This part closes the output end of a small servo motor and bolts it to the machine; 20,000 are needed a year. From the mounting face, the machine takes a 60 mm square, a pilot 50 h7 by 3 mm and four M5 screws on a 70 mm circle, whose 8.5 mm heads sit behind the corners. A 608 bearing (22 x 7) lies from the face to 7 mm behind it and brings 138 N across and 49 N along; a plate behind it is drawn up by three M2 screws on a 31 mm circle, with heads below the pilot's end. The shaft passes through, with a retaining ring that sweeps 14 mm and is 0.8 mm thick in front of the bearing. The motor's frame meets the part 8.5 mm behind the face, with a 53 H7 bore, a watertight joint and four M3 screws from behind on a 60 mm circle, 15 degrees anticlockwise of the M5 ones as the machine sees them. Potted coils, 48.9 mm across, reach to 7.1 mm behind the face.

Pilot, bearing seat and frame joint must share one axis, while the pockets between them only need to clear. At this volume that suits a die casting in A380, with 0.5 mm left on the faces that are turned.

The corner plate is 6 mm thick. Behind it the outline steps in round each M5 head. A spigot 3.2 mm long centres the frame and carries a groove that leaves a 1 mm O-ring 0.8 mm of room, a squeeze of 20%.

The bearing stands 0.25 mm proud of its boss, so the plate clamps the ring and not the casting. In front, a shoulder 2.5 mm wide takes outward thrust, and a relief 17 mm across and 1.2 mm deep clears the retaining ring. The M2 heads stand in a well inside the pilot. Behind the web a ring-shaped pocket, its floor 5 mm from the face, leaves 2.1 mm over the coils. Ribs tie the screw bosses to the rim and still clear the coils by 0.7 mm, and slots at the seam let a lever part the joint.

The part in build123d (millimetres):

```python
"""Front flange."""

from math import cos, radians, sin
from build123d import *

WIDTH = 60
FLANGE_H = 8.5
RECESS_R, LOBE_R = 5, 2.2  # corner recesses round the mounting screws
SEAM = 0.25  # edge break at the seams
PRY_W, PRY_H, PRY_DEEP = 6.5, 0.7, 1.5  # slots for levering the brackets off
DRAFT, CORE_DRAFT, ROOT_R = 1.2, 3, 0.5
STOCK = 0.5  # on the machined faces of the castings
PLATE_H, PLATE_R = 6, 4
MOUNT_CIRCLE, MOUNT_HOLE = 70, 5.5
PILOT_D, PILOT_H, WELL_D = 50, 3, 38.4
NOSE_D, NOSE_FOOT_D, NOSE_H, OPENING_D = 23, 26, 2, 12
TIE_CIRCLE, TIE_ANGLE = 60, 60
RETAINER_CIRCLE, RETAINER_ANGLE = 31, 90
BREAK = 0.3  # chamfers and lead-ins
SPIGOT_H = 3.2
SPIGOT_PLAY = 0.03
FRONT_SPIGOT_D = 53
GROOVE_W = 1.3
GROOVE_DEEP = 0.8
GROOVE_LAND = 0.6
SPIGOT_WALL = 1.75
FRONT_BORE_H = 5
FRONT_BEARING_D = 22
FRONT_BEARING_W = 7
BEARING_PLAY = 0.02
FRONT_WEB, FRONT_BOSS_D, RELIEF_D, RELIEF_H = 5, 28, 17, 1.2
NIP = 0.25  # the outer ring stands proud of its boss by twice its width's tolerance, so that the retainer clamps it
RETAINER_SEAT_D = 37.4
RIB_W = 2.2
SCREW_BOSS_D = 5.6
CLEAR = {2: 2.4, 2.5: 2.9, 3: 3.4}
HALF = WIDTH / 2
RECESS_AT = MOUNT_CIRCLE / 2 * cos(radians(45)) - RECESS_R


def polar(radius, angle):
    return radius * cos(radians(angle)), radius * sin(radians(angle))


def pinwheel(x, y):
    """A place on one side of the body, and its like on the other three."""
    return [(x, y), (-y, x), (-x, -y), (y, -x)]


MOUNT_HOLES = pinwheel(*polar(MOUNT_CIRCLE / 2, 45))
TIE_HOLES = pinwheel(*polar(TIE_CIRCLE / 2, TIE_ANGLE))
RETAINER_HOLES = [polar(RETAINER_CIRCLE / 2, RETAINER_ANGLE + 120 * k) for k in range(3)]


def up(z):
    return Plane.XY.offset(z)


def down(z):
    return Plane(origin=(0, 0, z), x_dir=(1, 0, 0), z_dir=(0, 0, -1))


def section(*corners, plane=Plane.XZ):
    """A closed sketch through corners (u, v) or (u, v, radius); on XZ it is a half section to revolve."""
    with BuildSketch(plane) as sketch:
        with BuildLine():
            Polyline(*[c[:2] for c in corners], close=True)
        make_face()
        for u, v, radius in (c for c in corners if len(c) == 3):
            fillet(sketch.vertices().sort_by_distance((u, v, 0))[0], radius)
    return sketch.sketch


def drafted(sketch, height, angle=DRAFT, edge=0):
    """A prism whose sides lean in by the angle, with a chamfer round its far end."""
    base = Plane(sketch.faces()[0])
    with BuildPart() as prism:
        extrude(sketch, height)
        draft([f for f in prism.faces() if abs(f.normal_at().dot(base.z_dir)) < 0.5], base, angle)
        if edge:
            chamfer(prism.faces().sort_by(Axis(base.origin, base.z_dir))[-1].edges(), edge)
    return prism.part


def body_outline(plane):
    """The square with four recessed corners that runs the length of the body."""
    with BuildSketch(plane) as sketch:
        Rectangle(WIDTH, 2 * RECESS_AT)
        Rectangle(2 * RECESS_AT, WIDTH)
        inner = [v for v in sketch.vertices() if max(abs(v.X), abs(v.Y)) < HALF - 1]
        outer = [v for v in sketch.vertices() if v not in inner]
        fillet(outer, LOBE_R)
        fillet([v for v in sketch.vertices() if max(abs(v.X), abs(v.Y)) < RECESS_AT + 0.1], RECESS_R)
    return sketch.sketch


def root(builder, z, radius):
    """The edge where a round boss stands on the face at z."""
    return builder.edges().filter_by(GeomType.CIRCLE).filter_by_position(Axis.Z, z - 0.01, z + 0.01).sort_by(lambda edge: abs(edge.radius - radius))[0]


def spigot_cut(d, face, way, height=SPIGOT_H):
    """What the lathe takes off round a spigot that stands on a seam face."""
    r, groove = (d - SPIGOT_PLAY) / 2, d / 2 - GROOVE_DEEP
    steps = [(WIDTH, 0), (r, 0), (r, GROOVE_LAND), (groove, GROOVE_LAND), (groove, GROOVE_LAND + GROOVE_W), (r, GROOVE_LAND + GROOVE_W),
             (r, height - BREAK), (r - BREAK, height), (r - 4, height), (r - 4, height + 1), (WIDTH, height + 1)]
    return section(*[(u, face + way * h) for u, h in steps])


def spigot_bore(d, tip, way, depth):
    """What it takes out inside a spigot, with a broken edge."""
    r = d / 2 - SPIGOT_WALL
    return section(*[(u, tip - way * h) for u, h in ((r - 1.5, 0), (r + BREAK, 0), (r, BREAK), (r, depth), (r - 1.5, depth))])


def pry_slots(plane):
    with BuildSketch(plane) as sketch:
        with PolarLocations(HALF, 4):
            Rectangle(2 * PRY_DEEP, PRY_W)
    return sketch.sketch


def flange_casting():
    """The front flange as it leaves the die. The mounting face is z = 0."""
    tip, boss_end = -FLANGE_H - SPIGOT_H - STOCK, NIP - FRONT_BEARING_W - STOCK
    spigot, pocket = FRONT_SPIGOT_D / 2 + STOCK, FRONT_SPIGOT_D / 2 - SPIGOT_WALL - STOCK
    bore = FRONT_BEARING_D / 2 - STOCK
    with BuildPart() as casting:
        with BuildSketch(up(-PLATE_H), mode=Mode.PRIVATE) as plate:
            RectangleRounded(WIDTH, WIDTH, PLATE_R)
        add(drafted(plate.sketch, PLATE_H + STOCK, edge=BREAK + STOCK))
        add(drafted(body_outline(down(-PLATE_H)), FLANGE_H - PLATE_H + STOCK, edge=SEAM + STOCK))
        extrude(pry_slots(down(PRY_H - FLANGE_H)), 2, mode=Mode.SUBTRACT)
        # pilot and spigot
        revolve(section((0, 0), (PILOT_D / 2 + STOCK + 0.1, 0), (PILOT_D / 2 + STOCK - 0.1, PILOT_H + STOCK), (0, PILOT_H + STOCK)), Axis.Z)
        revolve(section((0, -FLANGE_H), (spigot + 0.1, -FLANGE_H), (spigot - 0.1, tip), (0, tip)), Axis.Z)
        fillet([root(casting, STOCK, PILOT_D / 2), root(casting, -FLANGE_H - STOCK, spigot)], ROOT_R)
        # well round the nose
        revolve(section((0, PILOT_H + 1), (0, NOSE_H + STOCK), (NOSE_D / 2 - 0.375, NOSE_H + STOCK), (NOSE_FOOT_D / 2, 0, 0.8), (WELL_D / 2 - 0.2, 0, 0.8),
                        (WELL_D / 2 + 0.1, PILOT_H + 1)), Axis.Z, mode=Mode.SUBTRACT)
        # room for the coil ends round the bearing boss, and the cored bearing seat
        revolve(section((0, tip - 1), (pocket + 0.3, tip - 1), (pocket - 0.15, -FRONT_WEB, 1.5), (FRONT_BOSS_D / 2 + 0.15, -FRONT_WEB, 0.8),
                        (FRONT_BOSS_D / 2, boss_end), (bore + 0.15, boss_end), (bore - 0.2, -STOCK, 0.8), (0, -STOCK)), Axis.Z, mode=Mode.SUBTRACT)
        # bosses for the retainer's screws, each tied to the rim by a rib
        with BuildSketch(down(1 - FRONT_WEB)):
            with PolarLocations(RETAINER_CIRCLE / 2, 3, -RETAINER_ANGLE):
                Circle(SCREW_BOSS_D / 2 + 0.2)
        extrude(amount=1 - FRONT_WEB - boss_end, taper=CORE_DRAFT)
        with BuildSketch(down(1 - FRONT_WEB)):
            with PolarLocations(RETAINER_CIRCLE / 2 + 5, 3, -RETAINER_ANGLE):
                Rectangle(9, RIB_W + 0.3)
        extrude(amount=2.4, taper=CORE_DRAFT)
    return casting.part


boss_end, seat = NIP - FRONT_BEARING_W, (FRONT_BEARING_D + BEARING_PLAY) / 2
with BuildPart() as flange:
    add(flange_casting())
    # mounting face, pilot and nose
    revolve(section((WIDTH, 0), (PILOT_D / 2, 0), (PILOT_D / 2, PILOT_H - BREAK), (PILOT_D / 2 - BREAK, PILOT_H), (WELL_D / 2 + 0.4, PILOT_H),
                    (WELL_D / 2 - 0.6, NOSE_H), (0, NOSE_H), (0, PILOT_H + 1), (WIDTH, PILOT_H + 1)), Axis.Z, mode=Mode.SUBTRACT)
    # spigot, bearing seat, relief for the inner ring, shaft opening
    revolve(spigot_cut(FRONT_SPIGOT_D, -FLANGE_H, -1), Axis.Z, mode=Mode.SUBTRACT)
    revolve(spigot_bore(FRONT_SPIGOT_D, -FLANGE_H - SPIGOT_H, -1, FRONT_BORE_H), Axis.Z, mode=Mode.SUBTRACT)
    revolve(section((0, boss_end - 1), (RETAINER_SEAT_D / 2, boss_end - 1), (RETAINER_SEAT_D / 2, boss_end), (seat + BREAK, boss_end), (seat, boss_end + BREAK), (seat, 0),
                    (RELIEF_D / 2, 0), (RELIEF_D / 2, RELIEF_H), (OPENING_D / 2, RELIEF_H), (OPENING_D / 2, PILOT_H), (0, PILOT_H)), Axis.Z, mode=Mode.SUBTRACT)
    with Locations(*MOUNT_HOLES):
        CounterSinkHole(MOUNT_HOLE / 2, MOUNT_HOLE / 2 + BREAK, PLATE_H + 0.01, 90)
    with Locations(*TIE_HOLES):
        CounterSinkHole(1.5, 1.5 + BREAK, FLANGE_H + 0.01, 90)  # M3
    with Locations(*RETAINER_HOLES):
        Hole(CLEAR[2] / 2)

result = flange.part
```
